- Job: a hinged cover over the main fuse and power electronics at the back of a rover's box, opened by one finger.
- Datum: the box's top rear edge, at the middle of its 450 mm width; distances run forward.
- Hinges: four flat hinges with their line at 167 mm. Their M3 screws stand at 160.5, at ±57, ±83, ±175 and ±201 across.
- Fixed lid panel: its edge is at 167.3. A bar 5 mm thick under it ends at 167.5.
- Frame: rebates 1.5 mm deep, starting 6 mm in from the sides and the rear. The rear rail's outer edge has a gap 48 mm wide at the middle.
- Closed by three M3 thumb screws at 12 mm, at 0 and ±146 across.
- Sand on the lid, used indoors. Two needed a year.

I make the hatch a flat 1.5 mm sheet, which fills the rebate's depth and lies flush. It measures 437.4 x 160.4 mm, leaving 0.3 mm at the frame and 0.6 at the fixed panel.

The frame lies under the sheet on three sides, but not under the 0.6 mm slit at the fixed panel, and the panel's bar ends 0.2 mm short of it: left open, the slit lets sand fall onto the electronics. So I ask the fixed panel's designer for a foam strip 3 mm thick, 5 wide and 414 long, glued to the rear face of the panel's bar and 0.5 mm proud of its top, so that the shut hatch presses on it. The strip reaches 2.2 mm under the hatch, whose flat underside meets it, and stays 0.8 mm clear of the nuts on the hinge screws.

A separate handle would stand up from the lid and need its own screws. Instead the sheet itself runs out through the rail's gap as a tab, 40 mm wide, ending 12 mm beyond the rear wall where a finger can get under it. The tab's root is rounded to 3 mm, so that lifting doesn't start a crack in a sharp corner.

Hinge and thumb screws all pass through 3.4 mm holes. Laser cutting gives the complete outline, and 5052 is then anodised.

CAD program (CadQuery, mm):

```python
"""Hatch. The origin is the middle of the box's plan, 300 mm forward of its rear edge; y runs to the rear, and z = 0 is the sheet's underside."""

import cadquery as cq

SIDES = (-1, 1)
CLEAR = {2.5: 2.9, 3: 3.4, 4: 4.5, 5: 5.5, 6: 6.6, 8: 9}


def grid(us, vs):
    return [(u, v) for u in us for v in vs]


def both(*sizes):
    return sorted({s * v for v in sizes for s in SIDES})


BOX_W = 450
BOX_L = 600
PANEL_T = 1.5
RAIL_BEAD = 6
RAIL_HOLE = 12  # screw line from the box's edge
PANEL_INSET, PANEL_R = RAIL_BEAD + 0.3, 3
EDGE_Y = BOX_L / 2 - RAIL_HOLE
REAR_SEAM = 133
SEAM_GAP = 0.3
SEAM_ROW = 6.5
HINGES = both(70, 188)
HINGE_SPAN = 26
HINGE_HOLES = [x + u for x in HINGES for u in both(HINGE_SPAN / 2)]
HINGE_LOOSE = grid(HINGE_HOLES, [REAR_SEAM + SEAM_ROW])
TAB_W = 40
TAB_OUT = 12
THUMB_HOLES = both(0, 146)
THUMB_SCREWS = grid(THUMB_HOLES, [EDGE_Y])


def plate(x0, x1, y0, y1, t, radius=PANEL_R):
    return (
        cq.Workplane("XY")
        .center((x0 + x1) / 2, (y0 + y1) / 2)
        .rect(x1 - x0, y1 - y0)
        .extrude(t)
        .edges("|Z")
        .fillet(radius)
    )


def lid(y0, y1):
    return plate(PANEL_INSET - BOX_W / 2, BOX_W / 2 - PANEL_INSET, y0, y1, PANEL_T)


LID_EDGE = BOX_L / 2 - PANEL_INSET

result = (
    lid(REAR_SEAM + SEAM_GAP, LID_EDGE)
    .union(plate(-TAB_W / 2, TAB_W / 2, EDGE_Y, BOX_L / 2 + TAB_OUT, PANEL_T))
    .edges("|Z")
    .edges(
        cq.selectors.BoxSelector(
            (-TAB_W / 2 - 1, LID_EDGE - 1, -1),
            (TAB_W / 2 + 1, LID_EDGE + 1, PANEL_T + 1),
        )
    )
    .fillet(PANEL_R)
    .faces(">Z")
    .workplane(origin=(0, 0, 0))
    .pushPoints(HINGE_LOOSE + THUMB_SCREWS)
    .hole(CLEAR[3])
)
```
